Chain curtains close the front and rear of a mower's deck: grass can enter, stones should not leave. This part holds one curtain.

Datum: the line through its two fixing bolts.

- It fits between side skirts whose inner faces are 530 mm apart, on one M8 bolt through each.
- The strands hang 17 mm outward of the bolts, from 17 mm above them.
- The deck's underside is 26 mm above the bolts. From 21 mm outward of them it slopes down at 45 degrees, as a lip that ends 9 mm above them.
- Chain: 3.5 mm wire, links 14 mm wide outside and 7 mm inside, opened and closed by hand.
- The curtain must span at least 480 mm, with its strands no more than 30 mm apart from middle to middle.
- A damaged strand is replaced singly, and the whole curtain comes off for depot work.
- Stones strike it at speed; it is always damp.
- 1,000 a year.

Hooks or a threaded rod would mean loose parts. Instead the sheet itself holds the chain: slots in pairs, 6 × 8 mm, leave a rung 5 mm wide between them, and a link closes round each rung. The link's 7 mm opening goes over the rung, and the 3.5 mm wire swings freely in the slots.

Nineteen rungs at 26.5 mm span 491 mm over the chains. That leaves 12.5 mm between links that hang flat, and 23 mm between those that hang edgewise. A 5 mm strip outside the slots ties the rungs together.

A flat strip 530 mm long would bend under a stone, so the inner edge is folded down 24 mm to make an angle. A tab folded down at each end takes two M8 bolts, one 20 mm below the other, in 9 mm holes. The piece is 3.04 mm S235, cut by laser in one blank, slots included, and then folded. It is coated on its own, since it is bolted, not welded.

The brief's one bolt a side is not enough. The two lie on one line, and a stone's pull on the chains turns the rail about it, outer edge down. Only the bolts' friction resists, for the rail clears the deck and its lip as its outer edge goes down. A quarter turn lowers the strands by 34 mm, where they can swing into the blades. Hence the second bolt in each tab. If the friction fails, the play in the holes now lets the rail turn by 6 degrees at most, and the strands drop by about 2 mm. The skirts' designer is asked for a second 9 mm hole in each skirt, 20 mm below the first.

The piece is 528.5 mm over its tabs. At 530 mm it is as wide as the gap, which leaves nothing for the coats and the folds' tolerance. The bolts draw the skirts in to the tabs.

CAD program (CadQuery, mm):

```python
"""Chain rail. An angle with a tab folded down at each end, and a ladder along its outer edge; a chain hangs on each rung.

The origin is in the top face, 17 mm above the line through the upper bolts; outward is -y.
"""

import cadquery as cq

PANEL_T = 1.52
BOX_T = 1.9
DECK_T = 3.04
PLATE_T = 4.76
BEND_R = {PANEL_T: 2, BOX_T: 2, DECK_T: 3.5, PLATE_T: 5}  # inside radius of each gauge
EDGE_BREAK = 0.3  # all cut edges: small blanks are tumbled, long ones brushed; drawn only on the long outlines that a hand meets
CLEAR = {3: 3.4, 4: 4.5, 5: 5.5, 6: 6.6, 8: 9, 10: 11}  # clearance holes
DECK_X = 268
CHAINS = 19
CHAIN_STEP = 26.5
CHAIN_Y, CHAIN_Z, CHAIN_BOLT_Y, CHAIN_BOLT_Z = 326, 148, 309, 131  # Y from the blade's axis, Z from the floor; CHAIN_Z is the rail's top


def break_edges(sheet, t, size, cut_faces):
    """Chamfers a sheet piece's outline on both skins. The cut faces are those across the sheet's thickness."""
    return sheet.faces(cut_faces).edges().filter(lambda e: abs(e.Length() - t) > 0.01).chamfer(size)


CHAIN_BOLT_STEP = 20  # down to each tab's second bolt, which keeps the rail from turning about the first
CHAIN_RAIL_PLAY = 0.7  # at each skirt, for the coats and the folds' tolerance
CHAIN_RAIL_X, CHAIN_RAIL_W, CHAIN_RAIL_H, RUNG_W, RUNG_L = DECK_X - DECK_T - CHAIN_RAIL_PLAY, 26, 24, 5, 8
edge = EDGE_BREAK

x, drop, rungs = CHAIN_RAIL_X, CHAIN_BOLT_Z - CHAIN_Z, CHAIN_BOLT_Y - CHAIN_Y
back, lower = CHAIN_RAIL_W / 2 + BEND_R[DECK_T] + DECK_T, drop - CHAIN_BOLT_STEP
front = rungs - RUNG_L / 2 - 5

# top strip with the two end tabs
inside = (
    cq.Workplane(origin=(0, 0, -DECK_T))
    .rect(2 * (x - DECK_T), CHAIN_RAIL_W)
    .extrude(lower - 13 + DECK_T)
    .edges("|Y and >Z")
    .fillet(BEND_R[DECK_T])
)
rail = (
    cq.Workplane()
    .rect(2 * x, CHAIN_RAIL_W)
    .extrude(lower - 13)
    .edges("|Y and >Z")
    .fillet(BEND_R[DECK_T] + DECK_T)
    .cut(inside)
)
rail = break_edges(rail, DECK_T, edge, "|Y or <Z")

# angle
inside = (
    cq.Workplane(origin=(0, front, -DECK_T))
    .rect(2 * (x - 12), back - DECK_T - front, centered=(True, False))
    .extrude(DECK_T - CHAIN_RAIL_H)
    .edges("|X and >Z and >Y")
    .fillet(BEND_R[DECK_T])
)
angle = (
    cq.Workplane(origin=(0, front, 0))
    .rect(2 * (x - 12), back - front, centered=(True, False))
    .extrude(-CHAIN_RAIL_H)
    .edges("|X and >Z and >Y")
    .fillet(BEND_R[DECK_T] + DECK_T)
    .cut(inside)
)
rail = rail.union(break_edges(angle, DECK_T, edge, "|X or <Z or <Y"))

# a window on each side of each rung
for side in (-1, 1):
    windows = (
        cq.Workplane(origin=(side * (RUNG_W + 6) / 2, rungs, 0))
        .rarray(CHAIN_STEP, 1, CHAINS, 1)
        .rect(6, RUNG_L)
        .extrude(-DECK_T)
    )
    rail = rail.cut(windows)

# bolt holes through both tabs
bolts = cq.Workplane("YZ").pushPoints([(0, drop), (0, lower)]).circle(CLEAR[8] / 2).extrude(x, both=True)

result = rail.cut(bolts)
```
